A 40 g toy quadcopter needs an openwork roof that keeps a flat hand off its rotors and lets air through. Heights are from the table, radii from the toy's axis, in mm.

- Rotors: four, 40 across, on radius 35.2 at 45° and so on; tops at 33.5.
- Frame hoop: outer radius 58.6, top at 33.2. Four catch edges, 3.3 wide, face down at 30.45, at 10.6° either side of 90° and 270°.
- On each diagonal the hoop points out to radius 62.7. There a boss on radius 60.4, top at 30.1, passes a 1.4 thread-forming screw from below; 3.1 of it stands out.
- Sensor tubes at 90° and 270°: diameter 5.6, axis at 32.2, ending at radius 59.3. Their hoods reach height 35.8 and radius 56.6.
- A clear cone, radius 4.1 at height 55 and tip at 60, must show on top.
- Falls of 1 m. At most 140 across.
- 200,000 a year.

The roof has to be light, open and hard to break, so it is a lattice injection moulded in PP, which bends in a fall. The ribs follow a dome of 97.5 mm radius and pass about 15 mm above the rotor hubs. They are 2.0 mm deep and 1.4 mm wide at the rim, and draft narrows them to about 0.9 mm near the crown. The crown ring's 10 mm bore clears the cone by 0.9 mm at height 55.

The rim is an angle section: a 0.8 mm skirt outside the hoop with 0.1 mm of play, and a 0.9 mm flange resting on it. Four hooks reach 0.45 mm under the catch edges. At the corners, posts with 1.1 mm pilot holes stand on the bosses and take the screws, inside bumpers that reach radius 63.6 mm and so strike first in a fall on a corner. In a fall on a side between them the rim strikes first, at 59.5 mm.

The sensor tubes look out through 5.8 mm holes, with a ramp inside the skirt that lifts it over their noses. Those holes and the bumpers' slots need four slides; all else opens vertically.

The model, in FreeCAD:

```python
"""Upper cage."""

import math

import FreeCAD as App
import Part
from FreeCAD import Vector

DRAFT = 0.6  # degrees, on every moulded face along the pull
SHUT_OFF = 3  # degrees, where a mould's steel slides on steel
PLAY = 0.1  # between mouldings that nest
DIAGONAL = 45  # motors and bumpers stand on the diagonals, arms with lamps on the axes
SCREW_L = 4
PILOT_D = 1.1
BOSS_D = 3.0
SEAT = 0.9  # plastic under a screw's head
PILOT_DEPTH = SCREW_L - SEAT + 0.7
RIM_R, RIM_Z, RIM_HALF, RIM_ROUND = 59.5, 32.2, 1.9, 0.5
SKIRT, FLANGE_W, FLANGE_T = 0.8, 2.7, 0.9  # the cage's rim is an angle section
LOBE_TOP, LOBE_BOTTOM = 37.2, 27.6
CORNER_R, CORNER_TIP, CORNER_FLANK = 60.4, 3.2, 30  # centre and radius of a bumper's nose, slope of its flanks
CORNER_DROP = 2.4  # the nose's top edge is rounded down so far
BUMPER_HALF, BUMPER_FLAT, BUMPER_ROUND = 20.4, 17.2, 3.0  # half widths at mid height and on top, radius between
SLOT_FROM = 27.3
SLOT_TO = 39.7
SLOT_H = 4.2
EYE_HALF, EYE_FLAT, EYE_ROUND = 6.4, 3.5, 1.8  # half widths and radius of the optic bosses
MARK_R, MARK_ANGLE, MARK_D = 58.0, -10, 1.0  # hole in the top of each bumper
HOOK_ANGLE, HOOK_W, HOOK_DROP, HOOK_BARB, HOOK_WINDOW = 10.6, 3.9, 1.1, 0.55, 2.7
BARB_TOP = RIM_Z - RIM_HALF - 0.05
LEAD_IN, LEAD_IN_H = 0.45, 1.2  # ramp inside the skirt, which lifts it over an optic's nose
POST_Z = RIM_Z - SLOT_H / 2  # where the cage's posts meet the frame's corner bosses
DOME_R, DOME_TOP, DOME_EDGE = 97.5, 56.9, 58.6
RIB_W, RIB_DEPTH = 1.4, 2.0  # the width at the rim, whence it narrows by the draft
INNER_CROSS, OUTER_CROSS, FORK = (26.5, 0), (44.2, 0), (31.5, 45)
INNER_KNEE, OUTER_KNEE, BRANCH_CROSS = (27.4, 15), (45.4, 13.2), (36.3, 28)
BUMPER_END, DROP_END = (58.7, 39), (58.7, 21.2)
DROP_TOP = [(0.1, 45.5), (6, 42.7), (11, 39.2), (13.9, 35.9), (15.1, 33.5)]  # along a rib from its knee to the rim
DROP_UNDER = [(0.1, 43.9), (6, 40.7), (10.5, 36.8), (12.7, 33.5)]
CROWN_R, CROWN_LAND, CROWN_BORE, CROWN_TOP, CROWN_LIP, CROWN_BOTTOM = 7.4, 6.7, 5.0, 56.8, 55.0, 54.4
SLEEVE_D = 5.6
SLEEVE_MOUTH = 4.2

ORIGIN, Y_DIR, Z_DIR = Vector(0, 0, 0), Vector(0, 1, 0), Vector(0, 0, 1)


def polar(r, angle):
    return r * math.cos(math.radians(angle)), r * math.sin(math.radians(angle))


def lean(height, angle=DRAFT):
    """What the draft takes off over that height."""
    return height * math.tan(math.radians(angle))


def turned(points):
    """A profile of (radius, z) revolved about z."""
    corners = [Vector(r, 0, z) for r, z in points]
    return Part.Face(Part.makePolygon(corners + corners[:1])).revolve(ORIGIN, Z_DIR, 360)


def pin(d, z0, z1, at=(0, 0)):
    """A round pin that is d across at z0 and narrows by the draft toward z1."""
    solid = turned([(0, z0), (d / 2, z0), (d / 2 - lean(abs(z1 - z0)), z1), (0, z1)])
    return solid.translated(Vector(at[0], at[1], 0))


def rectangle(x0, x1, half, z):
    return Part.makePolygon([Vector(x0, -half, z), Vector(x1, -half, z), Vector(x1, half, z), Vector(x0, half, z), Vector(x0, -half, z)])


def bar(x0, x1, half, z0, z1, angle=DRAFT):
    """A block with this outline at z0, which narrows by the draft toward z1."""
    d = lean(abs(z1 - z0), angle)
    return Part.makeLoft([rectangle(x0, x1, half, z0), rectangle(x0 + d, x1 - d, half - d, z1)], True, True)


def curved_slab(top, under, half):
    """A side profile between two smooth curves of (x, z), half to each side of y = 0."""
    top = [Vector(x, -half, z) for x, z in top]
    under = [Vector(x, -half, z) for x, z in under]
    upper, lower = Part.BSplineCurve(), Part.BSplineCurve()
    upper.interpolate(top)
    lower.interpolate(under)
    outline = Part.Wire([upper.toShape(), Part.makeLine(top[-1], under[-1]), lower.toShape(), Part.makeLine(under[0], top[0])])
    return Part.Face(outline).extrude(Vector(0, 2 * half, 0))


def around(shape, count=4, start=0):
    return [shape.rotated(ORIGIN, Z_DIR, start + 360 * k / count) for k in range(count)]


def nose_outline(tip, z):
    """A bumper's pointed nose with that radius at its tip, its back well inside the rim."""
    x, y = polar(tip, CORNER_FLANK)
    run = polar(15, 90 + CORNER_FLANK)
    right, left = Vector(CORNER_R + x, -y, z), Vector(CORNER_R + x, y, z)
    arc = Part.Arc(right, Vector(CORNER_R + tip, 0, z), left).toShape()
    flanks = Part.makePolygon([left, left + Vector(run[0], run[1], 0), right + Vector(run[0], -run[1], 0), right])
    return Part.Wire([arc] + flanks.Edges)


def rim_body(inset):
    """All within the rim's outline, inset at mid height: a disc with four pointed bumpers. It narrows upward."""
    reach = 9
    z0, z1, out = RIM_Z - reach, RIM_Z + reach, lean(reach) - inset
    tip = CORNER_TIP + out
    nose = Part.makeLoft([nose_outline(tip, z0), nose_outline(tip - lean(z1 - z0), z1)], True, True)
    return pin(2 * (RIM_R + out), z0, z1).fuse(around(nose, 4, DIAGONAL)).removeSplitter()


def lobe(half, flat, radius, top, bottom):
    """The swelling of the rim at a bumper or an optic, seen along +x, from 50 out to 70."""
    points = [(half, RIM_Z), (flat, top), (-flat, top), (-half, RIM_Z), (-flat, bottom), (flat, bottom), (half, RIM_Z)]
    solid = Part.Face(Part.makePolygon([Vector(50, y, z) for y, z in points])).extrude(Vector(20, 0, 0))
    edges = [e for e in solid.Edges if e.BoundBox.XLength > 1 and abs(e.CenterOfMass.y) < half - 0.1]
    return solid.makeFillet(radius, edges)


def rim_heights(down=0, up=0):
    """What limits the rim above and below: a band with eight lobes, its top lowered by down and its underside raised by up."""
    band = turned([(52, RIM_Z - RIM_HALF + up), (68, RIM_Z - RIM_HALF + up), (68, RIM_Z + RIM_HALF - down), (52, RIM_Z + RIM_HALF - down)])
    bumper = lobe(BUMPER_HALF - down / 2, BUMPER_FLAT - down / 2, BUMPER_ROUND - down, LOBE_TOP - down, LOBE_BOTTOM + up)
    eye = lobe(EYE_HALF - down, EYE_FLAT - down / 2, EYE_ROUND - down, LOBE_TOP - down, LOBE_BOTTOM + up)
    band = band.fuse(around(bumper, 4, DIAGONAL)).removeSplitter()
    return band.fuse(around(eye)).removeSplitter()


def nose_round(inset):
    """What is cut off the top of the bumpers' noses."""
    start = Vector(CORNER_R - 0.4, 0, LOBE_TOP + 0.05 - inset)
    end = Vector(CORNER_R + CORNER_TIP + 0.1 - inset, 0, LOBE_TOP - CORNER_DROP - inset / 2)
    radius = 5
    chord = end - start
    sagitta = radius - math.sqrt(radius ** 2 - (chord.Length / 2) ** 2)
    middle = (start + end) * 0.5 + Vector(-chord.z, 0, chord.x).normalize() * sagitta
    arc = Part.Arc(start, middle, end).toShape()
    rest = Part.makePolygon([end, Vector(70, 0, end.z), Vector(70, 0, 45), Vector(start.x, 0, 45), start])
    return Part.Face(Part.Wire([arc] + rest.Edges)).revolve(ORIGIN, Z_DIR, 360)


def rim_lobe(half, flat, radius, angle):
    """The rim's swelling at that angle, its outer top edge rounded."""
    swelling = lobe(half, flat, radius, LOBE_TOP, LOBE_BOTTOM).rotated(ORIGIN, Z_DIR, angle)
    swelling = swelling.common(rim_body(0)).removeSplitter()
    swelling = swelling.cut(nose_round(0)).removeSplitter()
    outward = Vector(*polar(1, angle))
    outer = []
    for face in swelling.Faces:
        u0, u1, v0, v1 = face.ParameterRange
        normal = face.normalAt((u0 + u1) / 2, (v0 + v1) / 2)
        if abs(normal.z) < 0.05 and normal.dot(outward) > 0.5:
            outer.append(face)
    edges = [edge for face in outer for edge in face.Edges]
    top = [e for e in edges if sum(e.isSame(other) for other in edges) == 1 and e.CenterOfMass.z > RIM_Z + RIM_ROUND]
    return swelling.makeFillet(RIM_ROUND, top)


def bumper_slots(x0=44, x1=60):
    """The two slots that face +x, one in each of two bumpers."""
    r = SLOT_H / 2
    y0, y1 = SLOT_FROM + r, SLOT_TO - r
    a, b = Vector(x0, y0, RIM_Z - r), Vector(x0, y1, RIM_Z - r)
    c, d = Vector(x0, y1, RIM_Z + r), Vector(x0, y0, RIM_Z + r)
    outline = Part.Wire([
        Part.makeLine(a, b),
        Part.Arc(b, Vector(x0, SLOT_TO, RIM_Z), c).toShape(),
        Part.makeLine(c, d),
        Part.Arc(d, Vector(x0, SLOT_FROM, RIM_Z), a).toShape(),
    ])
    slot = Part.Face(outline).extrude(Vector(x1 - x0, 0, 0))
    return Part.makeCompound([slot, slot.mirror(ORIGIN, Y_DIR)])


def optic_bore(d, x0, x1):
    """A round along +x on the optics' axis."""
    return Part.makeCylinder(d / 2, x1 - x0, Vector(x0, 0, RIM_Z), Vector(1, 0, 0))


def dome_z(r, down=0):
    return DOME_TOP - down - DOME_R + math.sqrt(DOME_R ** 2 - r ** 2)


def dome_arc(r0, r1, down=0):
    return [Vector(r, 0, dome_z(r, down)) for r in (r0, (r0 + r1) / 2, r1)]


def inward_normals(points):
    """The inward normal of each side of an anticlockwise polygon."""
    normals = []
    for a, b in zip(points, points[1:] + points[:1]):
        side = (b - a).normalize()
        normals.append(Vector(-side.y, side.x, 0))
    return normals


def cell_outline(corners, inset, z):
    """A cell's outline at z, its sides moved in and rounded about any corner that points inward."""
    normals = inward_normals(corners)
    lift = Vector(0, 0, z)
    ends = []
    for i, corner in enumerate(corners):
        n0, n1 = normals[i - 1], normals[i]
        if n0.cross(n1).z < 0:
            ends.append([corner + n * inset + lift for n in (n0, (n0 + n1).normalize(), n1)])
        else:
            ends.append([corner + (n0 + n1) * (inset / (1 + n0.dot(n1))) + lift])
    edges = []
    for here, following in zip(ends, ends[1:] + ends[:1]):
        if len(here) == 3:
            edges.append(Part.Arc(*here).toShape())
        edges.append(Part.makeLine(here[-1], following[0]))
    return Part.Wire(edges)


def lattice_cell(*nodes):
    """The opening between the ribs that join these nodes."""
    points = [Vector(*polar(*node)) for node in nodes]
    normals = inward_normals(points)
    inset = RIB_W / 2 - lean(DOME_TOP + 1 - RIM_Z - RIM_HALF)
    corners = []
    for i, point in enumerate(points):
        n0, n1 = normals[i - 1], normals[i]
        corners.append(point + (n0 + n1) * (inset / (1 + n0.dot(n1))))
    top = cell_outline(corners, lean(1), DOME_TOP)
    bottom = cell_outline(corners, lean(DOME_TOP + 1 - RIM_Z), RIM_Z)
    return Part.makeLoft([top, bottom], True, True)


def at_drop_ribs(shape):
    """A shape that is drawn along +x from a knee, at the eight ribs that drop to the rim."""
    knee, end = Vector(*polar(*OUTER_KNEE)), Vector(*polar(*DROP_END))
    heading = math.degrees(math.atan2(end.y - knee.y, end.x - knee.x))
    copies = []
    for side in (1, -1):
        copies += around(shape.rotated(ORIGIN, Z_DIR, side * heading).translated(Vector(knee.x, side * knee.y, 0)))
    return copies


def at_hooks(shape):
    return [copy for side in (1, -1) for copy in around(shape, 2, 90 + side * HOOK_ANGLE)]


def hook_window(z0):
    """The notch in the cage's flange through which the mould forms a hook's barb; it tapers as a shut-off."""
    top = LOBE_TOP + 2
    window = bar(RIM_R - FLANGE_W - 0.9, RIM_R + 1, HOOK_WINDOW / 2 + lean(top - RIM_Z, SHUT_OFF), top, z0, SHUT_OFF)
    return window.common(pin(2 * (RIM_R - SKIRT + lean(top - RIM_Z - RIM_HALF - 1)), top, z0 - 1)).removeSplitter()


def make_upper_cage():
    far = (DOME_EDGE + 8, BUMPER_END[1] + 2)  # the rib to the bumper, run on past the dome's edge
    other = lambda node: (node[0], 2 * DIAGONAL - node[1])

    top = dome_arc(CROWN_BORE + 0.8, DOME_EDGE)
    under = dome_arc(CROWN_BORE + 0.8, DOME_EDGE, RIB_DEPTH)
    shell = Part.Wire([
        Part.Arc(*top).toShape(),
        Part.makeLine(top[-1], under[-1]),
        Part.Arc(*under).toShape(),
        Part.makeLine(under[0], top[0]),
    ])
    lattice = Part.Face(shell).revolve(ORIGIN, Z_DIR, 360)
    cells = [lattice_cell((0, 0), INNER_CROSS, INNER_KNEE, BRANCH_CROSS, FORK),
             lattice_cell(INNER_CROSS, OUTER_CROSS, OUTER_KNEE, BRANCH_CROSS, INNER_KNEE),
             lattice_cell(OUTER_CROSS, (far[0], 0), far, BRANCH_CROSS, OUTER_KNEE)]
    cells += [cell.mirror(ORIGIN, Y_DIR) for cell in cells]
    cells.append(lattice_cell(FORK, BRANCH_CROSS, far, other(far), other(BRANCH_CROSS)))
    lattice = lattice.cut([copy for cell in cells for copy in around(cell)]).removeSplitter()
    crown = [(0, CROWN_BOTTOM), (CROWN_BORE + 1, CROWN_BOTTOM), (CROWN_R, CROWN_LIP + 0.3), (CROWN_R - 0.03, CROWN_TOP - 0.15), (CROWN_R - 0.15, CROWN_TOP), (0, CROWN_TOP)]
    funnel = [(0, CROWN_BOTTOM), (CROWN_BORE, CROWN_BOTTOM), (CROWN_BORE, CROWN_LIP), (CROWN_LAND, CROWN_TOP), (0, CROWN_TOP)]
    lattice = lattice.fuse(turned(crown).rotated(ORIGIN, Z_DIR, DIAGONAL / 2)).removeSplitter()
    lattice = lattice.cut(turned(funnel).rotated(ORIGIN, Z_DIR, DIAGONAL / 2)).removeSplitter()

    drop_rib = curved_slab(DROP_TOP, DROP_UNDER, RIB_W)
    drop_rib = drop_rib.common(bar(-1, 17, RIB_W / 2 - 0.05, RIM_Z, DOME_TOP)).removeSplitter()

    # inside the skirt, under the flange
    room = rim_heights(FLANGE_T, -2).common(rim_body(SKIRT)).removeSplitter()
    room = room.cut(nose_round(SKIRT)).removeSplitter()

    under, inside = RIM_Z - RIM_HALF, RIM_R - SKIRT
    hook = turned([(inside + 0.05, under + 0.5), (RIM_R - 0.05, under + 0.5), (RIM_R - 0.05, under - HOOK_DROP), (inside + 0.05, under - HOOK_DROP)])
    hook = hook.common(bar(50, 65, HOOK_W / 2, under + 1, under - 2)).removeSplitter()

    barb = turned([(inside + 0.3, BARB_TOP), (inside - HOOK_BARB, BARB_TOP), (inside - HOOK_BARB, under - 0.4), (inside + 0.3, under - HOOK_DROP + 0.05)])
    barb = barb.common(bar(50, 65, HOOK_WINDOW / 2 - 0.15, under + 1, under - 2)).removeSplitter()

    ramp = turned([(55, LOBE_BOTTOM), (inside + LEAD_IN, LOBE_BOTTOM), (inside, LOBE_BOTTOM + LEAD_IN_H), (55, LOBE_BOTTOM + LEAD_IN_H)])
    ramp = ramp.common(bar(50, 65, SLEEVE_MOUTH / 2, LOBE_BOTTOM - 1, under)).removeSplitter()

    # with a web to the nose
    post = pin(BOSS_D + 0.15, LOBE_TOP - 0.4, POST_Z, (CORNER_R, 0))
    post = post.fuse(bar(CORNER_R, CORNER_R + CORNER_TIP - 0.4, BOSS_D / 2 - 0.3, LOBE_TOP - 0.5, POST_Z)).removeSplitter()
    post = post.cut(nose_round(0.4)).removeSplitter()
    post = post.cut(pin(PILOT_D, POST_Z, POST_Z + PILOT_DEPTH + 1.5, (CORNER_R, 0))).removeSplitter()

    cage = turned([(52, under), (RIM_R + lean(RIM_HALF), under), (RIM_R - lean(RIM_HALF), RIM_Z + RIM_HALF), (52, RIM_Z + RIM_HALF)])
    cage = cage.makeFillet(RIM_ROUND, [e for e in cage.Edges if e.BoundBox.ZMin > RIM_Z + RIM_HALF - 0.1 and e.BoundBox.XMax > RIM_R - 1])
    cage = cage.fuse(around(rim_lobe(BUMPER_HALF, BUMPER_FLAT, BUMPER_ROUND, DIAGONAL)) + around(rim_lobe(EYE_HALF, EYE_FLAT, EYE_ROUND, 90))).removeSplitter()
    cage = cage.cut(rim_body(FLANGE_W)).removeSplitter()
    cage = cage.fuse(lattice).removeSplitter()
    cage = cage.cut(room.cut(pin(2 * (RIM_R - FLANGE_W - 0.3), LOBE_BOTTOM - 3, LOBE_TOP)).removeSplitter()).removeSplitter()
    cage = cage.fuse(at_drop_ribs(drop_rib)).removeSplitter()
    cage = cage.cut(around(bumper_slots())).removeSplitter()
    cage = cage.cut(around(optic_bore(SLEEVE_D + 2 * PLAY, 56, 62), 2, 90) + around(ramp, 2, 90)).removeSplitter()
    cage = cage.fuse(around(post, 4, DIAGONAL)).removeSplitter()
    cage = cage.cut(at_hooks(hook_window(RIM_Z))).removeSplitter()
    cage = cage.fuse(at_hooks(hook.fuse(barb).removeSplitter())).removeSplitter()
    mark = pin(MARK_D, LOBE_TOP + 0.5, LOBE_TOP - FLANGE_T - 0.5, (MARK_R, 0))
    return cage.cut(around(mark, 4, DIAGONAL + MARK_ANGLE)).removeSplitter()


result = make_upper_cage()
Part.show(result)
```
